A long-haired toy cat has open, cupped ears, and each needs a tuft of hair that spreads from the inner edge across the cup. Sizes are in mm from the middle of the ear's seat, x toward the outer edge, y up.

- The ear's outline runs through (±21.5, 11), (±16.5, 23) and the tip at (0, 41.5).
- The tuft is held only in the inner edge's seam, between (−20, 11) and (−14, 26).
- It lies flat across the front of the cup, which is 13 deep behind it, and must leave the ear's tip showing.
- Hair may overhang the outer edge by up to 12.
- It must look like loose hair, not a flap.
- The same part serves left and right ears: 20,000 a year.

The tuft has one short seam to hang from and a wide cup to cover, so it is a narrow strip of long-pile white fur that fans out. Fur gives real loose hair, where a shaped piece of felt would read as a flap. Only the strip is cloth: 16 mm along the root and 3 mm wide, with a 6 mm seam allowance added along the root. The fan in the model is its hair, drawn flat. The strip is cut with the pile running square away from the root, and its backing is slit from behind with a blade, because a steel-rule die would go through the pile too and crop the hair at the strip's edge.

The fur is the ruff's, with a 60 mm pile. Left at that length it would hang about 25 mm past the ear's outer edge, where 12 is allowed. So once the strip is sewn in, the hair is combed out and trimmed to the drawn points, 26 to 45 mm from the root.

The root is 16 mm long and follows the inner edge. From it the hair spreads in seven pointed locks. They part at about a quarter or two fifths of the way out, by turns, so the fan does not look like a comb. Their sides curve gently, at a 90 mm radius, and each ends 0.8 mm wide. The longest reaches x = 28, about 10 mm past the ear's outer edge. The highest ends at y = 31, so the tip of the ear stays clear.

The backing is 0.8 mm thick. Turned over for the other ear, the strip would show bare knit in front and hide its pile. It is turned end for end instead, with the pile still forward: the strip is straight, so one cut serves both ears, and only the trimming is mirrored.

The model, in CadQuery:

```python
"""Ear tuft. Only a narrow strip along the root is cloth; the points stand for its hair, drawn flat and as thick as the knit. They sweep out from the strip, the lowest first."""

import cadquery as cq

CLOTH = 0.8  # the knit
TUFT_ROOT, TUFT_FREE, TUFT_SWEEP, TUFT_POINT = ((-20, 11), (-14, 26)), 0.3, 90, 0.8  # the strip's ends, the share of the way out at which the points part, their radius, and their width at the end
TUFT_TIPS = [(6, 8), (17, 10), (25, 14), (28, 18.5), (24, 23), (24, 27.5), (12, 30.5)]


def between(a, b, share):
    return tuple(p + (q - p) * share for p, q in zip(a, b))


count, tips = len(TUFT_TIPS), TUFT_TIPS
partings = [between(between(*TUFT_ROOT, k / count), between(a, b, 0.5), TUFT_FREE * (1.3 if k % 2 else 0.8)) for k, (a, b) in enumerate(zip(tips, tips[1:]), 1)]

tuft = cq.Workplane("XY").moveTo(*TUFT_ROOT[0])
for (x, y), root in zip(tips, [*partings, TUFT_ROOT[1]]):
    tuft = (
        tuft.radiusArc((x, y - TUFT_POINT / 2), TUFT_SWEEP)
        .lineTo(x, y + TUFT_POINT / 2)
        .radiusArc(root, -TUFT_SWEEP)
    )
tuft = tuft.close().extrude(CLOTH)

result = tuft
```
